This is the floor of a 5-inch quadcopter's electronics bay, and it clamps four 6 mm arms against a 2.5 mm brace below. From the point midway between the motors, x forward, M3 standoffs stand at (71, ±15.5), (12.5, ±15.5) and (-41.5, ±14), and M3 arm screws pass at (70, ±7), (73.5, 0), (16, ±6) and (21.5, 0). Boards sit at x 41.5 and -14.5, on squares of 30.5 (M3), 25.5 (M2) or 20 (M3). Two camera side plates, centred at y ±12, each press in a tab 8 long and 2 thick from x 74 to 82. Each motor lifts 15 N, 90 mm off the centre line. Propellers sweep to 26.5 mm from that line. Bare leads may touch the plate, cables need tying at the tail, and we build 200 a year.

Leads may lie bare on this plate, so it is routed from glass-epoxy, which doesn't conduct. With the brace 8.75 mm below, centre to centre, it forms a beam: 15 × 90 / 8.75 = 154 N of push in this plate, which 3 mm carries easily.

The outline is 131 long and about 41.5 wide, well inside the propellers' sweep. It draws in beside the front boards but keeps about 2 mm outside the 30.5 square's holes there. Every M3 hole is 3.2 and every M2 hole 2.2, so all three board squares fit at both stations. Two rounded triangular windows open the middle of each station.

The slots for the side plates are 7.96 long, which grips an 8 mm tab by 0.04, and 2.2 wide. Their corners are relieved by a 0.5 radius, because a router can't leave them square. Three slots of 10 x 2.1 at the tail take cable ties.

The model, in CadQuery:

```python
"""Base plate."""

import cadquery as cq

BASE_T = 3
SIDE_T = 2
CROSS_L = 22
CAGE_GRIP = 0.04  # each slot is this much shorter than the side plate's tab, and so grips it
M3_CLEAR = 3.2
M2_CLEAR = 2.2
FRONT_POST, MID_POST, REAR_POST = (71, 15.5), (12.5, 15.5), (-41.5, 14)
FRONT_ROOT, FRONT_KEY = (70, 7), (73.5, 0)
REAR_ROOT, REAR_KEY = (16, 6), (21.5, 0)  # between the board stations
BASE_OUTLINE = [(84, 0, 30), (86.2, 13, 1.5), (71, 21, 6), (43, 16.6, 130), (12.5, 20.8, 20), (-46, 17, 4), (-42.3, 0, 20)]
STACK_X, VIDEO_X = 41.5, -14.5
BOARD_PATTERNS = [(30.5, M3_CLEAR), (25.5, M2_CLEAR), (20, M3_CLEAR)]  # standard flight stack squares
VENTS = [(-9, 7.5, -1.5), (0.5, 10.5, 10.5)]  # triangles about a station's middle: base, half width, apex
VENT_R, TIE_SLOT_W, TIE_SLOT_L = 1, 2.1, 10
BASE_TIE_SLOTS = [(-34.3, 0), (-36, 5), (-36, -5)]
SIDE_Y = (CROSS_L + SIDE_T) / 2
SIDE_REAR = 74
LOWER_TAB_L = 8
TAB_PLAY = 0.2
RELIEF_R, RELIEF_IN = 0.5, 0.3  # the router dips into each inside corner that takes a square edge


def both_sides(*places):
    """Each place in plan, and its mirror image if it lies off the centre line."""
    return [(x, side * y) for x, y in places for side in ((1, -1) if y else (1,))]


ROOTS = both_sides(FRONT_ROOT, FRONT_KEY, REAR_ROOT, REAR_KEY)


def rounded(corners):
    """A plate through corners (x, y, radius)."""
    plate = cq.Workplane("XY").polyline([c[:2] for c in corners]).close().extrude(BASE_T)
    for x, y, radius in corners:
        if radius:
            corner = cq.selectors.NearestToPointSelector((x, y, BASE_T / 2))
            plate = plate.edges("|Z").edges(corner).fillet(radius)
    return plate


def symmetric(half):
    """The whole plate from the left half of its outline."""
    return rounded(half + [(x, -y, r) for x, y, r in reversed(half) if y])


def tab_slot(length, width):
    """The slot for a side plate's tab, its corners relieved."""
    return (
        cq.Workplane("XY")
        .rect(length, width)
        .extrude(BASE_T)
        .rarray(length - 2 * RELIEF_IN, width - 2 * RELIEF_IN, 2, 2)
        .circle(RELIEF_R)
        .extrude(BASE_T)
    )


posts = cq.Workplane("XY").pushPoints(both_sides(FRONT_POST, MID_POST, REAR_POST) + ROOTS)
part = symmetric(BASE_OUTLINE).cut(posts.circle(M3_CLEAR / 2).extrude(BASE_T))

for station, way in ((VIDEO_X, 1), (STACK_X, -1)):
    for pitch, hole in BOARD_PATTERNS:
        square = cq.Workplane("XY", origin=(station, 0, 0)).rarray(pitch, pitch, 2, 2)
        part = part.cut(square.circle(hole / 2).extrude(BASE_T))
    for foot, half, apex in VENTS:
        corners = [(foot, half), (foot, -half), (apex, 0)]
        part = part.cut(rounded([(station + way * x, y, VENT_R) for x, y in corners]))

ties = cq.Workplane("XY").pushPoints(BASE_TIE_SLOTS)
part = part.cut(ties.slot2D(TIE_SLOT_L, TIE_SLOT_W).extrude(BASE_T))

for x, y in both_sides((SIDE_REAR + LOWER_TAB_L / 2, SIDE_Y)):
    part = part.cut(tab_slot(LOWER_TAB_L - CAGE_GRIP, SIDE_T + TAB_PLAY).translate((x, y, 0)))

result = part
```
